Between a mower's two cutter motors and their discs sits one part that covers the middle of the discs, under the mower's deck, and carries a guard at each side. Datum: midway between the motors, at their mean face; x left, z up.

- Motor pods, 65 mm across, at x ±98; faces at z +1.5 left, -1.5 right. Each has a turning boss, 15 mm across, in its middle, four screw heads 7.6 mm wide at 45 degrees and four free M4 threads at 0 degrees, all on a radius of 21.
- Beyond a radius of 37 the discs reach z -11.7 left, -14.7 right; inside it their hubs reach -5.5 and -8.5. Blades sweep a radius of 103 below z -18.
- Guards: seats at z -24, at (±188, ±66) and (±208, ±36). Their bars run under the blades, 5 mm clear of the right ones and 8 of the left.
- Room: z +6, but +2 within 7 mm of (0, ±29); x ±220 within y ±60, y ±78 within x ±208.
- A kerb may lift one guard with 206 N at its outer edge, x ±216.
- Wet grass. 60,000 a year.

A kerb under one guard bends this part about the edge of the pod: 206 N x 85 mm = 17.5 N m. A bare 3 mm plate would see about 97 MPa and let the guard rise some 26 mm, into the blades 5 mm above it. A rim and ribs 15 mm high, reaching above and below the plate, bring that to about 50 MPa and a rise of about 2.3 mm in damp PA6-GF30, taken at 6000 MPa. They stop at z -10, which leaves 1.7 mm to the left disc.

The 2.3 mm counts only the flex beyond the pod's edge, as if the plate were gripped fast there. Four screws on a radius of 21 hold it less firmly, so the guard rises further, and whether it stays clear of the right blades is open. Before the part is sold, lift each guard of a damp moulding with 206 N, power off, and turn the discs by hand. If anything touches, the plate must be made stiffer round the pods.

The pods' faces differ by 3 mm. The plate is dished up 1.5 mm to the left one and down 1.5 under the right, so it lies flat in between and needs no spacers. The right dish narrows from 69 mm at its mouth to 66 at its floor, about 0.5 mm clear of its 65 mm pod all round; the left pod stands on a flat of 68.5.

Eight posts, 9 mm across, reach down to the guards. The nearest passes 4.4 mm outside the blades. Holes of 8.6 mm clear the motors' own screw heads, and the free threads hold the part. Everything draws up or down, so one plain mould makes plate, posts and ribs.

The rim and ribs on top close off 21 pockets, 5 mm deep, that would hold water from the wet grass, so each drains through the plate. The slots are 6 mm wide and 12 long, but 3 by 30 in the two pockets between the pods that are only 3.7 mm wide. A pod nearly divides its pocket, so it has a slot on either side, clear of the pod. A round 3 mm hole could hold back a full pocket by surface tension, and clippings would soon plug it; a slot of 3 by 10 could still leave about 3 mm standing. The wide slots leave at most about 0.6 mm, and the narrow ones 2.4. The gap round the right pod and the posts' blind upper bores lie lower or apart, and keep some 1.5 ml in all. At the pod's edge a slot takes about 0.5% off the bending stiffness.

The model, in CadQuery:

```python
"""Shield. The brief's zero, the motors' mean face, lies at z = POD_Z here."""

import math
import cadquery as cq

WALL, DRAFT = 3, 1
SIDES = (1, -1)  # left, right
DISC_X = 98
DISC_STEP = 3  # the blades' circles overlap: the left disc runs so much above the right, and the cut height is their mean
MOTOR_PCR = 21
POD_Z = 81
MOTOR_HOLES, SHIELD_HOLES = 45, 0  # angles of the motor's own four screws, and of the shield's four between them
SHIELD_PLAN, SHIELD_Z = [(40, -46, 30), (120, -56, 40), (176, -74, 20), (198, -74, 8), (215, -46, 8)], (71, 86)
SHIELD_SEAT = 69  # across the dish that meets each pod
SHIELD_POSTS, POST_FOOT = [(u * x, v * y) for x, y in ((188, 66), (208, 36)) for u in SIDES for v in SIDES], 57  # clear of the blades' circle
SHIELD_DRAINS = [(65, 31), (131, 31), (100, -46), (100, 46), *((x, y) for x in (164, 200) for y in (-46, 0, 46))]  # one in each pocket left of the middle, but two beside the pod


def both(half):
    """The whole outline from its left half."""
    return [*half, *((-x, y, r) for x, y, r in reversed(half))]


def fore_and_aft(front):
    """An outline from its front half."""
    return [*front, *((x, -y, r) for x, y, r in reversed(front))]


def rect(w, h, r=0, at=(0, 0)):
    return [(at[0] + u * w / 2, at[1] + v * h / 2, r) for u, v in ((1, -1), (1, 1), (-1, 1), (-1, -1))]


def slope(degrees):
    return math.tan(math.radians(degrees))


def outline(corners, z, inset=0):
    """A closed wire at z through corners (x, y, radius), counterclockwise, moved in by inset."""
    points = [cq.Vector(x, y, 0) for x, y, _ in corners]
    bends = []
    for k, (point, corner) in enumerate(zip(points, corners)):
        come = (point - points[k - 1]).normalized()
        go = (points[(k + 1) % len(points)] - point).normalized()
        turn = math.atan2(come.cross(go).z, come.dot(go))
        inward = cq.Vector(0, 0, 1).cross(come + go).normalized()
        point = point + inward * (inset / math.cos(turn / 2))
        r = math.copysign(corner[2], turn) - inset if corner[2] else 0
        bend = (
            point - come * (r * math.tan(turn / 2)),
            point + inward * (r * (1 / math.cos(turn / 2) - 1)),
            point + go * (r * math.tan(turn / 2)),
        )
        bends.append([(p.x, p.y) for p in bend] if r else [(point.x, point.y)])
    path = cq.Workplane("XY", origin=(0, 0, z)).moveTo(*bends[-1][-1])
    for bend in bends:
        path = path.lineTo(*bend[0])
        if len(bend) > 1:
            path = path.threePointArc(bend[1], bend[2])
    return path.close()


def prism(corners, z0, z1, taper=DRAFT, inset=0):
    """An extrusion that has its size at z0 and narrows toward z1 by taper, or widens if that is negative."""
    if taper < 0:
        return prism(corners, z1, z0, -taper, inset + abs(z1 - z0) * slope(taper))
    solid = outline(corners, z0, inset).extrude(abs(z1 - z0), taper=taper)
    return solid if z1 > z0 else solid.mirror("XY", (0, 0, z0))


def pin(d, z0, z1, taper, at=(0, 0)):
    """A boss or a hole: d across at z0, narrowing toward z1."""
    length = abs(z1 - z0)
    return cq.Solid.makeCone(d / 2, d / 2 - length * slope(taper), length, cq.Vector(*at, z0), cq.Vector(0, 0, 1 if z1 > z0 else -1))


plan, under = both(fore_and_aft(SHIELD_PLAN)), POD_Z - WALL
ribs = [rect(440, 2.4, 0, (0, side * 38.5)) for side in SIDES]
ribs += [rect(2.4, 160, 0, (side * x, 0)) for side in SIDES for x in (50, 140, SHIELD_POSTS[0][0])]
drains = [rect(12, 6, 2.9), *(rect(30, 3, 1.4, (0, side * 41.55)) for side in SIDES)]  # the middle pockets, two of them narrow
drains += [rect(12, 6, 2.9, (side * x, y)) for side in SIDES for x, y in SHIELD_DRAINS]

layers = []
for face, end in zip((under, POD_Z), SHIELD_Z):  # rim and ribs above and below, which keep the guards off the blades
    pockets = prism(plan, face, end, -DRAFT, 2.6)
    for rib in ribs:
        pockets = pockets.cut(prism(rib, under, end, 0.7))
    layers.append(prism(plan, under, end).cut(pockets))
shield = layers[0].union(layers[1])

for side, face, back in ((1, POD_Z, under), (-1, under, POD_Z)):  # dished up to the left pod, and down under the right
    x, step = side * DISC_X, side * DISC_STEP / 2  # the step is moulded into the motors' pods, so both cutters have the same parts
    shield = shield.union(pin(SHIELD_SEAT + 2.5, face, face + step, 45, (x, 0)))
    shield = shield.cut(pin(SHIELD_SEAT, back, back + step, 45, (x, 0)))

for z in (POST_FOOT, SHIELD_Z[1]):
    shield = shield.union(cq.Compound.makeCompound([pin(9, under, z, 1, at) for at in SHIELD_POSTS]))

# wider below, so that clippings fall through
shield = shield.cut(cq.Compound.makeCompound([prism(drain, POD_Z, under, -DRAFT).val() for drain in drains]))

# Round each motor's shaft, its own screws and the shield's.
for side in SIDES:
    seat = cq.Workplane("XY", origin=(side * DISC_X, 0, under + side * DISC_STEP / 2))
    shield = shield.cut(seat.circle(18 / 2).extrude(WALL))
    for d, start in ((8.6, MOTOR_HOLES), (4.4, SHIELD_HOLES)):
        shield = shield.cut(seat.polarArray(MOTOR_PCR, start, 360, 4).circle(d / 2).extrude(WALL))

post_holes = [pin(3.2, POST_FOOT, POST_FOOT + 15, 0.55, at) for at in SHIELD_POSTS]
post_holes += [pin(4.2, SHIELD_Z[1], POST_FOOT + 17.5, 1, at) for at in SHIELD_POSTS]
shield = shield.cut(cq.Compound.makeCompound(post_holes))

result = shield
```
